A servo motor's encoder sits on its rear bracket and needs a sealed lid, which also receives the encoder lead from above. Datum: the bracket's rear face and the motor axis; x right, y up, seen from behind.

- Bracket: recess of 60.2 mm, with an O-ring 60 x 1.5 in a step round it, 2 mm wide and 1.15 mm deep; four M3 threads at (35, 22) and every 90°.
- Bracket screws at (35, -22) and every 90° have 7 mm heads that stand 1.1 mm proud.
- Encoder: board of 56.4 mm diameter; its wiring reaches 10.8 mm back.
- Lead: seven thin cores come down at x = -5, 6.4 mm back. A cap is held over them by 2.9 mm tapping screws at x = 5.6 and -15.6, 8.8 mm back, and needs a level seat 40.1 mm above the axis. The lead's 8 mm sheath ends 3 mm below that seat, and its plug, 8 x 2.7 mm, is threaded through first.
- M5 mounting screws at 45° on a 90 mm circle are driven past it.
- Room: 20 mm back. IP65, 83 °C inside. 100,000 a year; one side slide at most.

Sealing, a side entry and many small features in one piece call for a moulding. PBT-GF30 keeps its shape at 83 °C.

A round chamber, 58 mm at its mouth, reaches 11.8 mm back from the joint and clears the board and its wiring. Its rim runs on as a 1.8 mm lip of 60 mm diameter, which centres the cover in the recess and keeps the O-ring in its step. The end of the chamber's wall squeezes the ring from 1.5 to 1.15 mm, by 23%. Outside the chamber's wall the cover is cored out to a skirt of 2.2 mm, so that most of the plastic stays thin. About 4 mm is left beside the lead tunnel and behind the cap's screw pilots. The step that carries one of the cover's screws is solid: 4.3 mm under the screw, and 5.7 mm where its corner joins the chamber's wall. Voids and sink marks are likely there, so the first mouldings must be checked for sink in the O-ring's face beside it.

The outline has flutes at its corners for the M5 screws. Notches 2.1 mm deep clear the bracket's screw heads by 1 mm. One cover screw sits lower, on a step.

The pad for the cap, the 9 mm lead tunnel and the two screw pilots all face upward, so a single slide forms them. The pilots stop short of the chamber and cannot leak into it.

CAD program (build123d, mm):

```python
"""Encoder cover."""

from functools import cache
from math import cos, radians, sin, sqrt, tan
from build123d import *

FLANGE = 80
FRAME_W, LOBE, LOBE_R, FLUTE_R = 79.6, 26.5, 3.5, 7.5
COVER_AT = 81.4
BODY_L = 95.4
COVER_H = BODY_L - COVER_AT
LOBE_SCREW = (35, 22)
M3_CLEAR = 3.4
DRAFT = 1
CORE_DRAFT = 3
EAR_W = 8.6
WALL, COVER_EDGE, COVER_NOTCH, COVER_EAR_T, COVER_STEP = 2.2, 1, 2.1, 4.3, (15.5, -29.5)
CHAMBER_D, RING_D, LIP_D, LIP_H, COVER_BOSS_D = 58, 63, 60, 1.8, 7.4
TUNNEL_D, TUNNEL_L, PAD_H, CAP_PILOT, BRIDGE_WALL = 9, 14, 0.3, 2.45, 1.65
BLOCK_W = 46
CAP_AT = 77
CAP_L = 18
CAP_FROM = -11.5
LEAD_AT = (5, 87.8)
CAP_SCREWS = ((-5.6, 90.2), (15.6, 90.2))


def polar(radius, angle):
    return radius * cos(radians(angle)), radius * sin(radians(angle))


def turn(point, angle):
    c, s = polar(1, angle)
    return point[0] * c - point[1] * s, point[0] * s + point[1] * c


def pattern(point, count):
    return [turn(point, 360 / count * k) for k in range(count)]


def outline(corners):
    """A face through corners (x, y), or (x, y, radius) where they are rounded."""
    with BuildSketch() as sketch:
        with BuildLine():
            Polyline(*[corner[:2] for corner in corners], close=True)
        make_face()
        for x, y, *radius in corners:
            if radius:
                fillet(sketch.vertices().sort_by_distance((x, y, 0))[0], radius[0])
    return sketch.sketch


def slope(height, angle):
    return height * tan(radians(angle))


def fluted(width, inset=0):
    """Corners of the body's outline: four flats, eight lobes, and a flute behind each mounting hole."""
    half, lobe = width / 2 - inset, LOBE - inset
    quarter = [(half, lobe, LOBE_R - inset), (lobe, lobe, FLUTE_R + inset), (lobe, half, LOBE_R - inset)]
    return [(*turn(corner, 90 * k), corner[2]) for k in range(4) for corner in quarter]


def corner_step(x, y, radius):
    """All that lies right of x and below y, with its corner rounded."""
    return outline([(x, y, radius) if radius else (x, y), (x, -FLANGE), (FLANGE, -FLANGE), (FLANGE, y)])


UP = (Align.CENTER, Align.CENTER, Align.MIN)
FRONT_SCREWS = COVER_SCREWS = pattern(LOBE_SCREW, 4)
REAR_SCREW = (LOBE_SCREW[0], -LOBE_SCREW[1])


def bracket_ear(width):
    """The room round a bracket screw's head, open to the side and to the flute."""
    return corner_step(REAR_SCREW[0] - width / 2, REAR_SCREW[1] + width / 2, width / 2)


PAD_TOP = FRAME_W / 2 + PAD_H
PAD_CORNERS = [(-BLOCK_W / 2, 0), (-CAP_FROM, 0), (-CAP_FROM, CAP_AT + CAP_L - COVER_AT - COVER_EDGE), (-BLOCK_W / 2, CAP_AT + CAP_L - COVER_AT - COVER_EDGE)]
TUNNEL = (-LEAD_AT[0], LEAD_AT[1] - COVER_AT)
CAP_PILOTS = [(-x, y - COVER_AT) for x, y in CAP_SCREWS]


@cache
def cover_blank():
    """The cover's outside, still solid."""
    with BuildPart() as blank:
        extrude(outline(fluted(FRAME_W)), COVER_H, dir=(0, 0, 1), taper=DRAFT)
        fillet(blank.edges().group_by(Axis.Z)[-1], COVER_EDGE)
        # At the lower right lobe, seen from behind, one screw sits deeper, on a step
        extrude(Pos(0, 0, COVER_H) * corner_step(*COVER_STEP, 3), COVER_H - COVER_EAR_T, dir=(0, 0, -1), taper=DRAFT, mode=Mode.SUBTRACT)
        # Level pad under the lead cap
        extrude(Plane.XZ.offset(-PAD_TOP) * outline(PAD_CORNERS), 1, dir=(0, -1, 0))
    return blank.part


@cache
def cover_pockets():
    """The cored room between the cover's skirt and its sealed ring"""
    depth = COVER_H - WALL
    with BuildPart() as pockets:
        loft([outline(fluted(FRAME_W, WALL)), Pos(0, 0, depth) * outline(fluted(FRAME_W, WALL + slope(depth, DRAFT)))], ruled=True)
        Cone(RING_D / 2, RING_D / 2 + slope(depth, DRAFT), depth, align=UP, mode=Mode.SUBTRACT)
        with Locations(*COVER_SCREWS):
            Cone(COVER_BOSS_D / 2, COVER_BOSS_D / 2 + slope(depth, DRAFT), depth, align=UP, mode=Mode.SUBTRACT)
        # Wall round the step, tied to the ring
        x, y = COVER_STEP[0] - WALL, COVER_STEP[1] + WALL
        step = outline([(x, y + 3), (x, -FLANGE), (FLANGE, -FLANGE), (FLANGE, y), (x + 5.2, y), (x + 5.2, y + 3)])
        extrude(Pos(0, 0, depth) * step, depth, dir=(0, 0, -1), taper=DRAFT, mode=Mode.SUBTRACT)
        # Bridges round the lead's tunnel and the cap's two screws
        for (x, z), d in [(TUNNEL, TUNNEL_D), *[(pilot, CAP_PILOT) for pilot in CAP_PILOTS]]:
            with BuildSketch(Plane.XY.offset(depth)):
                with Locations((x, FRAME_W / 2 - 8)):
                    Rectangle(d + 2 * BRIDGE_WALL + 0.2, 16)
            extrude(amount=max(0, z - d / 2 - WALL) - depth, taper=DRAFT, mode=Mode.SUBTRACT)
    return pockets.part


def cover_top_holes():
    """The tunnel of the lead and the pilots of the cap's screws"""
    with BuildPart() as holes:
        pilots = [((x, z), CAP_PILOT, PAD_TOP - sqrt((CHAMBER_D / 2 + WALL) ** 2 - x ** 2)) for x, z in CAP_PILOTS]
        for (x, z), d, length in [(TUNNEL, TUNNEL_D, TUNNEL_L), *pilots]:
            with Locations(Plane((x, PAD_TOP, z), z_dir=(0, -1, 0))):
                Cone(d / 2, d / 2 - slope(length, DRAFT / 2), length, align=UP)
    return holes.part


depth = COVER_H - WALL
with BuildPart() as cover:
    add(cover_blank())
    add(cover_pockets(), mode=Mode.SUBTRACT)
    # Sealed chamber with the lip that centres the cover
    with Locations((0, 0, -LIP_H)):
        Cone(LIP_D / 2 - 0.1, LIP_D / 2, LIP_H, align=UP)
        Cone(CHAMBER_D / 2, CHAMBER_D / 2 - slope(depth + LIP_H, DRAFT), depth + LIP_H, align=UP, mode=Mode.SUBTRACT)
    # Notches over the bracket's screws
    for k in range(4):
        extrude(Rot(0, 0, 90 * k) * bracket_ear(EAR_W), COVER_NOTCH, dir=(0, 0, 1), taper=CORE_DRAFT, mode=Mode.SUBTRACT)
    with Locations(*COVER_SCREWS):
        Cone(M3_CLEAR / 2 + slope(COVER_H, DRAFT / 2), M3_CLEAR / 2, COVER_H, align=UP, mode=Mode.SUBTRACT)
    add(cover_top_holes(), mode=Mode.SUBTRACT)

result = cover.part
```
